Technicians plug a laptop into the front of a driverless vehicle through a small housing with two sockets. It stands in a slot between skirt and cabinet.
- Slot: its floor is the datum and begins level with the front of the ribs beside the housing. The cabinet's underside lies 56 mm above. The cabinet is set down after the housing is in place.
- The dark ribs on both sides end 30.5 mm from the centre line. Their front face may be passed by up to 10 mm.
- Network socket: body 16 x 15 mm, centred 39 mm up. USB socket: body 16 x 9 mm, centred 13 mm up. Each comes from behind and has a flange of 34 x 9 mm with M2.5 threads 13 mm either side of the centre.
- Two safety scanners look past the housing, so width costs them sight.
- Load: 50 N on a plug.
- 60 a year.

Sixty small boxes with a pocket on both sides suit resin printing: no tool, and the windows come out to size. The box is 60 mm wide, which fills the gap in the ribs to within 0.5 mm a side, and no wider, since it stands in the scanners' view. It is 54 mm high, so 2 mm stay free when the cabinet comes down.

A 3 mm face plate stands 3 mm behind the front rim, which keeps the sockets' mouths out of the way of knocks. The windows leave the socket bodies 0.2 mm a side. Behind the plate, the box is open for the flanges and leads.

It stands bonded on the 54 x 14 mm of its underside that rest on the slot's floor. A pull of 50 N on the upper plug, 39 mm up, gives 1,950 / 1,760 = 1.1 MPa at the edge of the joint, which is little for an adhesive.

The model, in build123d:

```python
"""Service port, drawn where it stands in the vehicle: the slot's floor is at z = 207, its front edge at y = -375, and the sockets face -Y."""

import math
from collections import namedtuple
from functools import cache
from build123d import *

SKIRT_Z = (25, 205)
BAND_Y = (-375, 282)
BASE_T = 2
PORT_X = 30
PORT_Z = (246, 220)
DECK_FLOOR = (263, 269)
CLEARANCE = {1.6: 1.8, 2.5: 2.9, 3: 3.4, 4: 4.5, 5: 5.5, 6: 6.6, 8: 9, 10: 11}
COUNTERBORE = {1.6: 3.3, 2.5: 5, 3: 6.5, 4: 8, 5: 10, 6: 11, 8: 15}
UP = (0, 0, 1)
RIGHT = (1, 0, 0)
BACK = (0, 1, 0)
CUT = Mode.SUBTRACT
Drilling = namedtuple("Drilling", "at along d depth blind tap tap_depth sink bore seat ream pitch", defaults=(False, 0, 0, 0, 0, 0, False, 0))


def clear(m, at, along, depth, sink=None, bore=0):
    """A screw's clearance hole; sink: how far a countersunk head lies under the face; bore: the depth of a counterbore."""
    return Drilling(at, along, CLEARANCE[m], depth, sink=0 if sink is None else round(2.24 * m + 2 * sink, 2), bore=COUNTERBORE[m] if bore else 0, seat=bore or sink or 0)


def slope(angle):
    return math.tan(math.radians(angle))


def outline(points, plane=Plane.XY):
    """A sketch through corners (u, v) or (u, v, radius)."""
    spots = [Vector(*p[:2]) for p in points]
    runs = []
    for k, p in enumerate(points):
        here, r = spots[k], p[2] if len(p) > 2 else 0
        back, on = (spots[k - 1] - here).normalized(), (spots[(k + 1) % len(spots)] - here).normalized()
        half = math.radians(back.get_angle(on)) / 2
        runs.append([here + back * (r / math.tan(half)), here + (back + on).normalized() * (r / math.sin(half) - r), here + on * (r / math.tan(half))] if r else [here])
    with BuildSketch(plane) as sketch:
        with BuildLine():
            for run, following in zip(runs, runs[1:] + runs[:1]):
                if len(run) == 3:
                    ThreePointArc(*run)
                if (following[0] - run[-1]).length > 1e-6:
                    Line(run[-1], following[0])
        make_face()
    return sketch.sketch


def oblong(u0, u1, v0, v1, r=0):
    return [(u0, v0, r), (u1, v0, r), (u1, v1, r), (u0, v1, r)]


def across(axis, at):
    """The sketch plane square to an axis: (y, z) across X, (x, z) across Y, (x, y) across Z."""
    return {"X": Plane.YZ.offset(at), "Y": Plane.XZ.offset(-at), "Z": Plane.XY.offset(at)}[axis]


def prism(points, start, end, axis="Z", mode=Mode.ADD):
    extrude(outline(points, across(axis, start)), amount=end - start, dir={"X": RIGHT, "Y": BACK, "Z": UP}[axis], mode=mode)


def turned(profile, axis="Z", mode=Mode.ADD):
    """Revolves a half section of (radius, length[, corner radius]) about X or Z."""
    if axis == "X":
        revolve(outline([(p[1], p[0], *p[2:]) for p in profile]), Axis.X, mode=mode)
    else:
        revolve(outline(profile, Plane.XZ), Axis.Z, mode=mode)


@cache
def hole_shape(d, depth, blind, tap, tap_depth, sink, bore, seat):
    r, lead = (tap or d) / 2, -0.5
    mouth = [(sink / 2, lead), (sink / 2, 0), (r, sink / 2 - r)] if sink else [(bore / 2, lead), (bore / 2, seat), (r, seat)] if bore else [(r, lead)]
    floor = [(r, tap_depth), (d / 2, tap_depth), (d / 2, depth)] if tap and blind else [(r, depth)]
    with BuildPart() as part:
        turned([(0, lead), *mouth, *floor, (0, depth + (d / 2 / slope(59) if blind else 0))])
    return part.part


def drill(holes):
    add([hole_shape(*h[2:-2]).moved(Plane(h.at, z_dir=h.along).location) for h in holes], mode=CUT)


PORT_FACE = BAND_Y[0] - 2


def port_holes():
    return [clear(2.5, (x, PORT_FACE, z), BACK, 3) for z in PORT_Z for x in (-13, 13)]


z0, z1 = SKIRT_Z[1] + BASE_T, DECK_FLOOR[0] - 2
with BuildPart() as part:
    prism(oblong(-PORT_X, PORT_X, z0, z1, 3), PORT_FACE - 3, BAND_Y[0] + 14, "Y")
    prism(oblong(3 - PORT_X, PORT_X - 3, z0 + 3, z1 - 3, 2), PORT_FACE - 3, PORT_FACE, "Y", CUT)
    prism(oblong(3 - PORT_X, PORT_X - 3, z0 + 3, z1 - 3, 2), PORT_FACE + 3, 0, "Y", CUT)
    for z, h in zip(PORT_Z, (7.7, 4.7)):
        prism(oblong(-8.2, 8.2, z - h, z + h), PORT_FACE - 1, PORT_FACE + 4, "Y", CUT)
    drill(port_holes())

result = part.part
```
